A robot's deck of 1.9 mm steel sheet is too limp by itself and needs a stiffener under its front and rear edges. Design that stiffener; it is used twice per robot, 1,000 a year.

- Taking the middle of the deck's end edge as datum, the edge runs straight for 40.5 mm to each side. It then slants outward, away from the deck's centre, to a point 77.5 mm to the side and 21 mm further out.
- At 77.5 mm on each side stands an upright steel plate, to which the stiffener is welded as well.
- The deck bends by 7.7 N m about its lengthwise centreline. The two stiffeners should be able to carry this alone at under 100 MPa.
- The outer face is visible and should follow the deck's edge.
- Painted after welding, used indoors.

A strip on edge is the lightest way to stiffen a sheet. At 1.9 mm thick and 16.1 mm deep, two strips have a section modulus of 2 × 1.9 × 16.1² / 6 = 164 mm³, so 7.7 N m gives 47 MPa. DC01 is strong enough, and it folds and welds well.

One laser-cut strip with two bends of 29.6° follows the whole edge, so there is no joint in the middle where the bending is greatest. The inside bend radius is 1 mm.

The ends are cut square, which keeps the blank a plain rectangle. Each leg is as long as it can be before its inner corner meets the upright plate. The outer corner then stands 0.9 mm off, a gap that the weld fills.

The part in FreeCAD (millimetres):

```python
"""Skirt. A strip under the deck's waist. Its show face is Y = 0, and the legs bend toward +Y."""

from math import atan2, cos, degrees, hypot, radians, sin, tan
import FreeCAD as App
import Part
from FreeCAD import Vector

T = 1.9  # 14 gauge, for 2 mm
BEND_R = 1.0
POD_IN = 77.5
STEP_Y = -98
NOSE_Z = 57.7
DECK_Z = 75.7
DECK_Y, WAIST_Y, WAIST_X = -STEP_Y, 77, 40.5
SKIRT_H = DECK_Z - T - NOSE_Z
SKIRT_ANGLE = degrees(atan2(DECK_Y - WAIST_Y, POD_IN - WAIST_X))
SKIRT_LEG = hypot(DECK_Y - WAIST_Y, POD_IN - WAIST_X) - T * tan(radians(SKIRT_ANGLE))  # its square end just meets the inner plate

c, s = cos(radians(SKIRT_ANGLE)), sin(radians(SKIRT_ANGLE))
tip = (WAIST_X + SKIRT_LEG * c, SKIRT_LEG * s)
half = [(WAIST_X + T * tan(radians(SKIRT_ANGLE / 2)), -T), (tip[0] + T * s, tip[1] - T * c), tip, (WAIST_X, 0)]
plan = [Vector(x, y, 0) for x, y in half + [(-x, y) for x, y in reversed(half)]]
skirt = Part.Face(Part.makePolygon(plan + plan[:1])).extrude(Vector(0, 0, SKIRT_H))


def upright_edges(shape, y):
    """The edges along Z that stand at this Y."""
    return [e for e in shape.Edges
            if abs(e.CenterOfMass.z - SKIRT_H / 2) < 0.01 and abs(e.CenterOfMass.y - y) < 0.01]


skirt = skirt.makeFillet(BEND_R, upright_edges(skirt, 0))
skirt = skirt.makeFillet(BEND_R + T, upright_edges(skirt, -T))

result = skirt
Part.show(result)
```
